Dust must stay out of a slider whose top has a slot 17 mm wide along its 210 mm body, while a table passes along it at up to 450 mm/s. The strip wanted here lies over the slot in a recess 24.6 mm wide, on magnets 10.5 mm to each side of the centre, and is clamped 5.5 mm beyond each end of the body by plates 8 mm wide whose M3 screws stand 14.5 mm to each side. Inside the table it rises 7.7 mm over a resin guide and comes down again, at 22°, through curves of 25 and 30 mm radius that travel along it with every stroke; 5,000 sliders a year take one each.

Each stroke bends the strip and lets it straighten again, so thickness decides its life. At 0.1 mm the 25 mm curve gives 195,000 × 0.1 / (2 × 25) = 390 MPa; 0.2 mm would double that to 780 MPa. I choose 0.1 mm stainless spring steel 301. It does not rust, and hard rolling makes it both springy and magnetic, so the magnets can hold it.

A width of 24 mm covers the slot by 3.5 mm on each side, reaches over both magnets and leaves 0.3 mm to each wall of the recess. It also passes between the clamp screws, so the strip needs no holes, where cracks would start.

It is slit stock sheared to length, about 231 mm: 228.5 mm from end to end, and 2.5 mm more for the rise through the table. It is flat when free and takes its 30 mm curves from the guide and its 25 mm curves from the shoes at the table's two ends, which lay it back onto the magnets, so there is nothing to form.

CAD program (CadQuery, mm):

```python
"""Seal band. Spring strip, as it lies over the band guide."""

from math import radians, tan
import cadquery as cq

stroke = 100
overtravel = 3
stop_reach = 52  # table centre to the end of the body, at either stop
body_length = stroke + 2 * (overtravel + stop_reach)
table_x = body_length - stop_reach - overtravel
band_width, band_thick, band_z = 24, 0.1, 38  # hard-rolled, and so magnetic; 390 MPa in its tightest curve
band_crown, band_foot, band_angle = 45.7, 46, 22  # its rise through the table
band_foot_r, band_crown_r = 25, 30
band_ends = (-9, body_length + 9.5)
band_shoulder = band_foot - (band_crown - band_z) / tan(radians(band_angle))


def outline(points):
    """A face through (u, v) or (u, v, corner radius)."""
    corners = [p[:2] for p in points]
    shape = cq.Sketch().polygon([*corners, corners[0]])
    for p in points:
        if len(p) > 2:
            shape = shape.vertices(cq.selectors.NearestToPointSelector((*p[:2], 0))).fillet(p[2]).reset()
    return shape


def symmetric(half):
    return [*half, *[(-u, *rest) for u, *rest in reversed(half)]]


def band_line(rise, ends):
    """The corners of a line that lies rise above the band's underside, with x from the table's centre."""
    shift = rise * tan(radians(band_angle / 2))
    half = [(band_foot + shift, band_z + rise, band_foot_r - rise), (band_shoulder + shift, band_crown + rise, band_crown_r + rise)]
    return [(ends[1], band_z + rise), *symmetric(half), (ends[0], band_z + rise)]


ends = [x - table_x for x in band_ends]
band = (
    cq.Workplane("XZ")
    .workplane(offset=-band_width / 2)
    .placeSketch(outline(band_line(0, ends) + band_line(band_thick, ends)[::-1]))
    .extrude(band_width)
)

result = band
```
